A treatment cup hangs beside the end of a robot arm. I'm after the piece that grips the cup and carries it on the arm's bracket; 200 a year.

Datum is the cup's axis and the top of its neck; y points to the bracket. The neck is 122 mm in diameter and 28 high. Below it the cup is 132 mm across, and above lies a plate of 136.

The bracket offers a shelf, 76 mm wide and 14 below the datum, hollowed to a 66.2 mm radius round the cup. M5 screws come up through it at x ±31, y 65.5. Behind the shelf a wall rises at y 72.2. Loosening one screw must let the cup turn for adjustment. Load: 150 N up on the cup's axis. It gets warm, about 45 °C, and hands touch it.

A split ring grips the neck all round, and one screw frees the cup to turn. It is 132 mm outside, level with the cup below, which leaves a 5 mm wall thin enough to close. It is 27.8 mm high, which leaves 0.2 mm of play between the plate above and the cup below. The neck's full 28 mm leaves none: a ring slightly too high then stays pinched with its screw loose, and the cup won't turn. At the front a 2 mm slit runs through a lug 24 mm wide, and an M5 screw draws its two jaws together.

At the back a lug 100 mm wide lies on the shelf. Its lower half is cut away there, so 14 mm remain above and the joint adds no height. It ends at y 72, just short of the wall.

An upward push tips the lug about that rear edge: 150 × 72 / 6.5 / 2 = 830 N in each M5 screw, which is modest. Their threads are blind, so the top stays closed.

At 200 a year it is milled from 6061 plate, then tumbled to take off the edges.

CAD program (CadQuery, mm):

```python
"""Cup clamp."""

import math
import cadquery as cq

CUP_OFFSET = 140
CUP_D = 132
NECK_D = 122
CLAMP_HEIGHT, FRONT_LUG, REAR_LUG, CLAMP_SLIT = 28, (24, 90, 5), (100, 72, 16), 2  # lugs: wide, reach, corner
CLAMP_PLAY = 0.2  # off the underside, so that the cup turns once the screw is loose
PINCH_AT, LAP, LAP_SCREWS = (-78, -14), 14, [(-31, 65.5), (31, 65.5)]
BRACKET_WIDTH = 76
BRACKET_BACK = 32
SCREW, PITCH, CLEARANCE, HEAD = 5, 0.8, 5.5, 8.5


def tapped(size, depth):
    """A blind thread runs one and a half pitches past a screw that enters by depth; it ends in the drill's point."""
    depth = round(depth + 1.6 * PITCH, 1)
    d = size - PITCH
    end = depth + 1.7 * PITCH
    return (
        cq.Workplane("XZ")
        .polyline([(0, -1), (size / 2, -1), (size / 2, depth), (d / 2, depth), (d / 2, end), (0, end + 0.3 * d)])
        .close()
        .revolve(360, (0, 0), (0, 1))
    )


def lap(play, corner):
    """Where the bracket lies under the clamp, round the cup's axis: all behind the clamp's ring."""
    return (
        cq.Workplane("XY", origin=(0, 0, -LAP))
        .rect(BRACKET_WIDTH + play, CUP_OFFSET + BRACKET_BACK)
        .extrude(-CLAMP_HEIGHT)
        .translate((0, (CUP_OFFSET + BRACKET_BACK) / 2, 0))
        .cut(cq.Workplane("XY").circle(CUP_D / 2 + 0.2 - play).extrude(3 * CLAMP_HEIGHT, both=True))
        .edges("|Z")
        .fillet(corner)
    )


def clamp_blank():
    height = CLAMP_HEIGHT - CLAMP_PLAY
    blank = cq.Workplane("XY").circle(CUP_D / 2).extrude(-height)
    for (wide, reach, corner), way in ((FRONT_LUG, -1), (REAR_LUG, 1)):
        lug = cq.Workplane("XY").rect(wide, reach).extrude(-height).edges("|Z").fillet(corner)
        blank = blank.union(lug.translate((0, way * reach / 2, 0)))
    return (
        blank.edges("|Z")
        .filter(lambda e: abs(math.hypot(e.Center().x, e.Center().y) - CUP_D / 2) < 0.01 and abs(e.Center().y) > 1)
        .fillet(6.5)
    )


def make_cup_clamp():
    clamp = (
        clamp_blank()
        .cut(cq.Workplane("XY").circle(NECK_D / 2).extrude(3 * CLAMP_HEIGHT, both=True))
        .cut(lap(0.2, 3.2))
        .cut(cq.Workplane("XY").box(CLAMP_SLIT, 2 * FRONT_LUG[1], 3 * CLAMP_HEIGHT).translate((0, -FRONT_LUG[1], 0)))
    )

    # For the bracket, and the pinch screw's two halves.
    for x, y in LAP_SCREWS:
        clamp = clamp.cut(tapped(SCREW, 7.5).translate((x, y, -LAP)))
    half, jaw = FRONT_LUG[0] / 2, (FRONT_LUG[0] - CLAMP_SLIT) / 2
    return (
        clamp.copyWorkplane(cq.Workplane("ZY", origin=(-half, *PINCH_AT)))
        .cboreHole(CLEARANCE, HEAD + 1, 5.5, jaw)
        .copyWorkplane(cq.Workplane("YZ", origin=(half, *PINCH_AT)))
        .hole(SCREW, jaw)
    )


result = make_cup_clamp()
```
